Wanted: 1,500 a year of the visible cover over the swivel of a robot's trailing dust mop, where people may put a foot. Heights are from the floor with the mop down, other positions from the swivel's axis: two upright steel ears, 103.8 mm apart outside and 82 mm high, offer M4 nuts 22 mm behind the axis at 73 mm height; screw heads on the axis and 36 mm behind it reach 65.5 mm, and a 46 mm wide arm comes in from the front at 55 to 58 mm and swings 11 degrees each way. The mop lifts by 30 mm under a body edge 129 mm high, and a foot presses with 200 N.

A hollow cap that is seen, kicked and wiped is a job for moulded ABS. It is 110 mm wide, 106 long and 43 high, with 2.5 mm walls and 1 degree of draft.

Its top is at 97 mm. Lifted, that becomes 127, which leaves 2 mm under the body's edge. The front opening is 70 mm wide and reaches up to 72 mm. The arm's edge swings out to 32.4 mm at the front, so it clears the sides by over 2 mm.

Two screws on each side go into the ears, 30 mm apart, 7 and 37 mm behind the axis. With 200 N above their middle, each hole carries 50 N on 4 × 2.5 mm, or 5 MPa. A foot on the rear edge, 38 mm behind that middle, also tries to tip the cover with 7.6 N m, and one on the front edge, 68 mm ahead of it, with 13.6 N m. Against a single screw on each side only friction would resist: with 2 kN in each screw and a friction of 0.2 on both faces of each wall, 4 mm out, it holds 6.4 N m. So the cover would tip, and 2 degrees are enough for its front to strike the body's edge when the mop lifts. With two, even if they slip, the 0.25 mm of play round each screw lets the cover tip by only 1 degree, which lifts its front by 1.1 of the 2 mm. The ears have one nut each, midway between these holes; their designer is asked for two in each instead, 7 and 37 mm behind the axis at the same height. The ears are 44 mm long, so 7 mm remain to each end. Under a foot on the front edge the worst hole carries 50 N and another 227 N from the tipping, together 277 N, or 28 MPa, where ABS yields at some 40; that is to be tested. Slides in the mould form these holes, and one more forms the sunk field in the rear face, which would otherwise lock the cover in the mould.

Corners are rounded to 10 mm and the top edge to 6, so shoes and trolleys slide off. The top has three shallow flutes and the rear face a sunk field. The flutes leave 1.9 mm of wall, and a heel on them is to be tested.

CAD program (CadQuery, mm):

```python
"""Mop holder."""

import math
import cadquery as cq

FAR = 900  # reach of a cutting body
CLEAR = {3: 3.4, 4: 4.5, 5: 5.5, 6: 6.6}  # clearance holes
COVER_WALL = 2.5
HOLDER_W, HOLDER_Y, HOLDER_Z, HOLDER_SCREW = 110, (-60, 46), (54, 97), (-22, 73)
HOLDER_PITCH = 30  # two screws on each side, about HOLDER_SCREW, keep the cover from tipping under a foot
HOLDER_MOUTH = (35, 72)  # half width and top
HOLDER_FIELD = (84, 26, 0.8)


def rounded(w, length, r):
    return cq.Sketch().rect(w, length).vertices().fillet(r).reset()


def drafted(w, length, r, z0, z1, at=(0, 0), draft=1):
    """A rounded block that has its full size at z0 and narrows toward z1."""
    less = abs(z1 - z0) * math.tan(math.radians(draft))
    return (
        cq.Workplane("XY", origin=(*at, z0))
        .placeSketch(
            rounded(w, length, r),
            rounded(w - 2 * less, length - 2 * less, r - less).moved(cq.Location((0, 0, z1 - z0))),
        )
        .loft(ruled=True)
    )


def holder_body(inset=0):
    (y0, y1), (z0, z1) = HOLDER_Y, HOLDER_Z
    return (
        drafted(HOLDER_W - 2 * inset, y1 - y0 - 2 * inset, 10 - inset, z0 - inset, z1 - inset, (0, (y0 + y1) / 2))
        .faces(">Z")
        .edges()
        .fillet(6 - inset)
    )


def holder_mouth():
    """The arm swings in it."""
    half, top = HOLDER_MOUTH
    return (
        cq.Workplane("XZ", origin=(0, HOLDER_Y[1] - 6, 0))
        .polyline([(-half, HOLDER_Z[0]), (half, HOLDER_Z[0]), (half - 0.6, top), (0.6 - half, top)])
        .close()
        .extrude(-FAR)
    )


def holder_field(depth=1):
    """Cutter for a shallow field in the rear face; it starts at depth outside the face."""
    w, high, sink = HOLDER_FIELD
    face = cq.Plane(
        origin=(0, HOLDER_Y[0], HOLDER_Z[0]),
        xDir=(1, 0, 0),
        normal=(0, -1, math.tan(math.radians(1))),
    )
    middle = cq.Location((0, HOLDER_SCREW[1] - HOLDER_Z[0] + 2, -sink))
    return cq.Workplane(face).placeSketch(rounded(w, high, 3).moved(middle)).extrude(sink + depth)


flutes = (  # flutes in the top
    cq.Workplane("XY", origin=(0, 0, HOLDER_Z[1]))
    .pushPoints([(0, y) for y in (-30, -10, 10)])
    .slot2D(76, 6)
    .extrude(-0.6)
)

screws = (
    cq.Workplane("YZ")
    .pushPoints([(HOLDER_SCREW[0] + s * HOLDER_PITCH / 2, HOLDER_SCREW[1]) for s in (-1, 1)])
    .circle(CLEAR[4] / 2)
    .extrude(FAR, both=True)
)

result = (
    holder_body()
    .cut(holder_body(COVER_WALL))
    .cut(holder_mouth())
    .cut(holder_field())
    .cut(flutes)
    .cut(screws)
)
```
